- Front wheel of a rubber track on a slope mower; it turns the track round and takes its tension.
- Datum: the wheel's mid-plane and axis.
- The track's inner face wraps at a radius of 80 mm. Steel bars stand 10 mm proud of it, and the wheel runs on these.
- Two rows of guide horns, 28 mm apart, stand 24 mm proud and pass on either side of the rim.
- The fork is 80 mm wide inside. Sleeve collars take 4.5 mm at each end, with 1 mm of play.
- Bearings: two, 25 × 52 × 15 mm, flush with the hub's ends, outer rings pressed in.
- Load: 4,500 N radially, at about 110 rpm, with knocks from stones.
- Two per mower, 400 a year. Rough castings come from a jobbing foundry.

Steel bars hammer on this rim while stones are squeezed under them, so I choose ductile iron, which takes knocks that would crack grey iron. It is sand cast with a cored bore, and the rim, faces and seats are then turned.

The bars stand 10 mm inside the 80 mm wrap, so the rim's radius is 70 mm. It is 22 mm wide, which leaves 3 mm to the horns on each side. The disc stays 22 mm thick down to the hub.

The hub is 72 mm across, and its 36 mm radius stays well inside the horn tips at 56. It is 70 mm long to suit the fork and leaves 10 mm of iron round the bearings. Its flanks have 2° of draft from the disc outward, with a 5 mm root fillet. The seats are 51.98 mm, a press fit. Between them the 45 mm bore forms the shoulders.

CAD program (CadQuery, mm):

```python
"""Idler."""

import math
import cadquery as cq

LEAD_IN = 0.5
BAR_H = 10
IDLER_WRAP = 80
BEARINGS = {"6202": (15, 35, 11), "6204": (20, 47, 14), "6205": (25, 52, 15), "6206": (30, 62, 16)}
IRON_GRIP = 0.02
IDLER_W, IDLER_HUB_D, IDLER_RIM_W, IDLER_BORE = 70, 72, 22, 45
DRAFT = 2

_, od, width = BEARINGS["6205"]
seat, half, rim = od - IRON_GRIP, IDLER_W / 2, IDLER_WRAP - BAR_H
lean = math.tan(math.radians(DRAFT))
root = IDLER_HUB_D / 2 + (half - IDLER_RIM_W / 2) * lean

section = [
    (0, -half),
    (IDLER_HUB_D / 2, -half),
    (root, -IDLER_RIM_W / 2),
    (rim, -IDLER_RIM_W / 2),
    (rim, IDLER_RIM_W / 2),
    (root, IDLER_RIM_W / 2),
    (IDLER_HUB_D / 2, half),
    (0, half),
]

idler = (
    cq.Workplane("XZ")
    .polyline(section)
    .close()
    .revolve(360, (0, 0, 0), (0, 1, 0))
    .edges("%CIRCLE")
    .edges(cq.selectors.RadiusNthSelector(1))
    .fillet(5)
    .faces(">Z")
    .workplane()
    .hole(IDLER_BORE)
)
for end in ("<Z", ">Z"):
    idler = idler.faces(end).workplane().hole(seat, width)

idler = (
    idler.faces("<Z or >Z")
    .edges("%CIRCLE")
    .edges(cq.selectors.RadiusNthSelector(0))
    .chamfer(LEAD_IN)
)

result = idler
```
